- The last sheet of each of the four toothed cores in a stepper motor's rotor. The cores leave the die as packs of 22 sheets, and each must part cleanly from the next.
- The sheet before it has four pegs, 1.52 mm in diameter and 0.25 mm high, 12 mm from the axis at 45°, 135°, 225° and 315°.
- Shaft: 10.53 mm, pressed in.
- Behind it lies a flat magnet ring, 30 mm outside, or the next core; behind the last core there is nothing.
- Stator: bore 35.2 mm, tooth pitch 7.2°, air gap 0.07 mm.
- Once the four cores are pressed on the shaft, the rotor is ground outside to its finished diameter.
- The press ram locates cores on two 3 mm pins, 10 mm either side of the axis at 90° and 270°. A core put on half a turn round must have its teeth in the same place.
- 80,000 a year.

A sheet with pegs of its own would clinch into the next core and would not lie flat on the magnet. This one is pierced instead: four 1.5 mm holes go right through and grip the 1.52 mm pegs of the sheet before it.

It is 0.5 mm M400-50A, blanked on the same progressive die as the rest of the core, with only the piercing punches set deeper.

The pitch of 7.2° gives 50 teeth. The diameter is 35.06 mm after grinding, which leaves 0.07 mm of air. The program draws that finished size, so it must not be used for the die as it stands: the die must blank the outside at 35.16 mm, with the bottoms of the tooth gaps left where they are. A sheet blanked at 35.06 mm has no stock, and grinding 0.1 mm off it would open the air gap to 0.12 mm. Tooth gaps are 1.3 mm wide and 1.1 mm deep with round bottoms, so the teeth are 0.9 mm wide.

The bore is 10.5 H7 for the press fit. Both 3 mm jig holes lie in line with a tooth. Half a turn is exactly 25 pitches, so the core can go on the pins either way round and its teeth still lie alike.

CAD program (CadQuery, mm):

```python
"""Rotor end lamination, drawn at its ground diameter."""

import math
import cadquery as cq

SHEET = 0.5
BORE = 35.2
TOOTH_GAP = 1.3
LOCK_D = 1.5
ROTOR_LOCK_AT = 12
ROTOR_TEETH = 50
TOOTH_PITCH = 360 / ROTOR_TEETH
ROTOR_TOOTH_DEPTH = 1.1
AIR_GAP = 0.07
ROTOR_D = BORE - 2 * AIR_GAP
CORE_BORE = 10.5  # H7
JIG_HOLE, JIG_AT = 3, 10  # two, each in line with a tooth: whichever way a core goes on the ram's pins, its teeth lie alike


def turned(point, degrees):
    c, s = math.cos(math.radians(degrees)), math.sin(math.radians(degrees))
    return (point[0] * c - point[1] * s, point[0] * s + point[1] * c)


JIG_HOLES = [(0, -JIG_AT), (0, JIG_AT)]
ROTOR_LOCKS = [turned((0, ROTOR_LOCK_AT), a) for a in (45, 135, 225, 315)]

tooth_gaps = (
    cq.Workplane("XY")
    .polarArray(ROTOR_D / 2, 90 + TOOTH_PITCH / 2, 360, ROTOR_TEETH)
    .slot2D(2 * ROTOR_TOOTH_DEPTH, TOOTH_GAP)
    .extrude(SHEET)
)

sheet = (
    cq.Workplane("XY")
    .circle(ROTOR_D / 2)
    .circle(CORE_BORE / 2)
    .pushPoints(JIG_HOLES)
    .circle(JIG_HOLE / 2)
    .pushPoints(ROTOR_LOCKS)
    .circle(LOCK_D / 2)
    .extrude(SHEET)
    .cut(tooth_gaps)
)

result = sheet
```
